- Carries the rivet's thrust into the frame of a hand rivet tool, and guides the sliding case that pulls the mandrel.
- Datum: underside of the frame's web, on the nose axis; depths run downward.
- Frame: 2.28 mm sheet with a 15.4 mm hole. The web's underside is flat for 17.4 mm across, between the bends.
- Sliding case: 13 mm across. Its front face moves between 25 and 33 mm deep, and must stop at 33 mm. It leans by up to 0.7°.
- Nosepiece: M6 x 0.75, seating under its 10 mm hexagon at 40 mm deep.
- Thrust: 5 kN upward from the nosepiece, 6.5 kN at worst.
- The tool works in recesses 22 mm across.
- 100,000 a year, for a cheap tool used on damp sites.

A blind cup does all three jobs: guide, stop and nosepiece seat. I cold extrude it from C10C, which forms easily and welds to the frame, then drill, countersink and tap the tip. Bare C10C rusts on damp sites, so the tube is painted with the frame after welding. Its bore and thread are masked, as the sliding case would scrape the paint off, and greased instead.

The outside is 18.5 mm, which leaves room in a 22 mm recess, and tapers to 13.5 mm at the tip. The floor lies 33 mm deep and stops the case. The 7 mm of metal below it holds the thread.

The bore is 13.4 mm at the floor and widens to 13.8 mm at the mouth, where the leaning case needs most room. That taper also lets the punch withdraw.

A 15.2 mm spigot centres the tube in the web. The shoulder round it takes the thrust. Its edge overhangs the web's bends by 0.5 mm on either side, which leaves 78 mm² to bear: 5,000 N makes 64 MPa, and the worst 6,500 N makes 83 MPa. Before welding, the shoulder carries a small ring ridge, which the projection weld presses flat.

The part in OpenSCAD (millimetres):

```openscad
// Nose tube.

$fn = 96;
eps = 0.01;

FRAME_T = 2.28;
NOSE_D = 18.5;
NOSE_L = 40;
NOSE_TIP_D = 13.5;
NOSE_CONE = 6;
NOSE_BORE = 13.4;  // the bore widens toward the frame, so that the jaw case can rock
NOSE_MOUTH = 13.8;
NOSE_FLOOR = -33;
SPIGOT_D = 15.2;
NOSE_COUNTERSINK = 6.6;
RIDGE = [[NOSE_D / 2, -0.6], [8.2, 0.4]];  // foot and crest of the ring projection, which the weld presses down to a flat shoulder
THREAD = 6;

NOSE_OUTSIDE = [[0, -NOSE_L], [NOSE_TIP_D / 2, -NOSE_L], [NOSE_D / 2, NOSE_CONE - NOSE_L]];
NOSE_INSIDE = [
    [SPIGOT_D / 2, 0],
    [SPIGOT_D / 2, FRAME_T],
    [NOSE_MOUTH / 2, FRAME_T],
    [NOSE_BORE / 2, NOSE_FLOOR],
    [0, NOSE_FLOOR]
];
welded = true;

// A solid of revolution about z from [radius, z] points.
module turned(profile) {
    rotate_extrude() polygon(profile);
}

module tube() {
    difference() {
        turned(concat(NOSE_OUTSIDE, welded ? [[NOSE_D / 2, 0]] : RIDGE, NOSE_INSIDE));
        translate([0, 0, -NOSE_L - eps]) {
            cylinder(d = THREAD, h = NOSE_L + NOSE_FLOOR + 2 * eps);
            // 90 degree countersink
            cylinder(r1 = NOSE_COUNTERSINK / 2 + eps, r2 = 0, h = NOSE_COUNTERSINK / 2 + eps);
        }
    }
}

tube();
```
